People carry a full blanket chest by a fixed handle at each end. This part is the grip itself, the piece the fingers close round.

It ends in two flat steel feet on the chest's end wall, 106 mm apart between centres. The feet are 2 mm thick. Each end of the grip enters its foot from outside, must stop 1 mm short of the wall with a face parallel to it, and is welded there from behind. The feet will be cut to suit whatever section and angle you choose.

Load: 250 N straight up along the wall, in a bare hand. The handle may stand at most 90 mm off the wall. It is used indoors, in full view on a country-style chest. We need 1,200 a year.

A round bar suits a bare hand and bends without dies, so the bow is 9 mm mild steel, S235. Taken as a simple beam over the 106 mm between the feet, it sees 250 × 106 / 4 = 6,600 N mm on a section of 72 mm³, or 92 MPa.

The legs splay at 60 degrees from a straight grip 62 mm long. The bends have a 10 mm radius at the bar's middle, so 5.5 mm inside, more than half the diameter. The bow leans 25 degrees upward, which brings the load from 30 to 27 mm off the wall. It leaves 22 mm between bar and wall, which is tight for a hand.

Slanted legs would meet the feet on a point, so the bar is bent a little long and both ends are milled to one flat plane. Powder coat follows the welding.

The model, in OpenSCAD:

```openscad
/*
Handle bow. Its faced ends lie on z = 0, 1 mm off the wall; y points up along the wall and z away from it.
*/

$fn = 96;

PLUG_IN = 1;  // the bow's ends stand so deep in the feet; a flush plug weld fills the rest from behind
FOOT_XS = [-53, 53];
BOW_D = 9;
BOW_R = 10;
BOW_REACH = 28;
BOW_BEND = 60;  // the legs are splayed, and the bow leans upward
BOW_RISE = 25;

eps = 0.01;

// The middle of the bar, which runs a little past each foot before its ends are faced.
run = 1 / tan(BOW_BEND);
end = FOOT_XS[1] + BOW_D / 2 * run;
corner = FOOT_XS[1] - BOW_REACH * run;
setback = BOW_R * tan(BOW_BEND / 2);  // from each corner to the ends of its arc
arc_x = corner + setback * cos(BOW_BEND);
arc_y = BOW_REACH - setback * sin(BOW_BEND);

// One leg and its bend, on the +x side of the XY plane
module leg() {
    translate([end, -BOW_D / 2, 0])
        rotate([0, -90, -BOW_BEND])
            cylinder(d = BOW_D, h = norm([end - arc_x, arc_y + BOW_D / 2]) + eps);

    translate([corner - setback, BOW_REACH - BOW_R, 0])
        rotate([0, 0, 90 - BOW_BEND])
            rotate_extrude(angle = BOW_BEND)
                translate([BOW_R, 0])
                    circle(d = BOW_D);
}

// The whole bar, flat on the XY plane
module bow() {
    for (side = [0, 1])
        mirror([side, 0, 0])
            leg();

    translate([0, BOW_REACH, 0])
        rotate([0, 90, 0])
            cylinder(d = BOW_D, h = 2 * (corner - setback + eps), center = true);
}

difference() {
    translate([0, 0, PLUG_IN / 2])
        rotate([90 - BOW_RISE, 0, 0])
            bow();

    // Face the ends of the bar on the XY plane
    translate([-(end + BOW_D), -2 * BOW_D, -2 * BOW_D])
        cube([2 * (end + BOW_D), 4 * BOW_D, 2 * BOW_D]);
}
```
